Someone checking a laboratory cooling bath lifts its lid with one hand, often wet. The part wanted is the handle.

- It stands on a level seat, 86 mm long and 22 mm wide, on top of the lid.
- Two tapping screws of 2.9 mm come up from below, 37 mm to each side of the seat's middle. They project 7 mm above the seat, and no screw may show from above.
- The lid weighs about 4 N and only rests in place.
- Three fingers must fit under the grip.
- The screws touch a steel plate over liquid as cold as -20 °C, yet the grip must not feel cold.
- Water and glycol will splash it.
- We fit one per chiller and build 1,000 chillers a year.

With only 4 N to lift, fingers and screws settle the shape. The handle is a bow with its legs 74 mm apart between centres. It leaves an opening 68 mm long and about 20 mm high, enough for three fingers.

It is compression-moulded in bakelite, which conducts little heat, so the cold of the screws hardly reaches the grip. The mould opens sideways, across the bow. The section suits that: 17 mm wide, 5.6 mm thick in the middle and thinner toward both edges, so each half of the mould draws off freely. It is also comfortable to hold. A slide forms the feet and their holes.

Bakelite is brittle, so the pilot holes are 2.5 mm for a 2.9 mm screw: the thread cuts only 0.2 mm into each side and doesn't split the leg. They are 9 mm deep, 2 mm more than the screws reach, and closed at the top. The top corners are rounded, with a radius of 10.5 mm on the centre line.

The model, in build123d:

```python
"""Lid handle."""

from math import sqrt
from build123d import *

WELL_HALF, WELL_CORNER, WELL_CROWN, WELL_R = 61.5, 38.5, 48.7, 2
HANDLE_X, HANDLE_W, HANDLE_H, HANDLE_ARCH, HANDLE_R = 37, 17, 23.5, 1, 10.5
HANDLE_PILOT_D, HANDLE_PILOT = 2.5, 9  # wide enough not to crack phenolic
Y = Vector(0, 1, 0)
CUT = Mode.SUBTRACT


def at_z(z):
    return Plane.XY.offset(z)


def pair(u, v=0):
    return [(-u, v), (u, v)]


def bosses(plane, at, d, length, taper=0, mode=Mode.ADD):
    with BuildSketch(plane) as outline:
        with Locations(*at):
            Circle(d / 2)
    extrude(outline.sketch, length, taper=taper, mode=mode)


def holes(plane, at, d, reach=3):
    bosses(plane.offset(-reach), at, d, 2 * reach, mode=CUT)


def barrel(plane, grow, half=WELL_HALF, corner=WELL_CORNER, crown=WELL_CROWN, r=WELL_R):
    """Straight sides with an arched top and bottom, grown all round: here, the section of the bow."""
    arch = (half ** 2 + (crown - corner) ** 2) / (2 * (crown - corner))
    u = half + grow
    v = crown - arch + sqrt((arch + grow) ** 2 - u ** 2)
    with BuildSketch(plane) as outline:
        with BuildLine():
            for s in (1, -1):
                Line((s * u, -s * v), (s * u, s * v))
                ThreePointArc((s * u, s * v), (0, s * (crown + grow)), (-s * u, s * v))
        make_face()
        fillet(outline.vertices(), r + grow)
    return outline.sketch


with BuildPart() as part:
    shoulder = HANDLE_H - HANDLE_ARCH
    with BuildLine(Plane.XZ) as bow:
        Line((-HANDLE_X, 0), (-HANDLE_X, shoulder))
        ThreePointArc((-HANDLE_X, shoulder), (0, HANDLE_H), (HANDLE_X, shoulder))
        Line((HANDLE_X, shoulder), (HANDLE_X, 0))
        fillet(bow.vertices().group_by(Axis.Y)[-1], HANDLE_R)
    sweep(barrel(Plane((-HANDLE_X, 0, 0), x_dir=Y), 0, HANDLE_W / 2, 1.5, 2.8, 1.3), bow.wire())
    holes(at_z(0), pair(HANDLE_X), HANDLE_PILOT_D, HANDLE_PILOT)

result = part.part
```
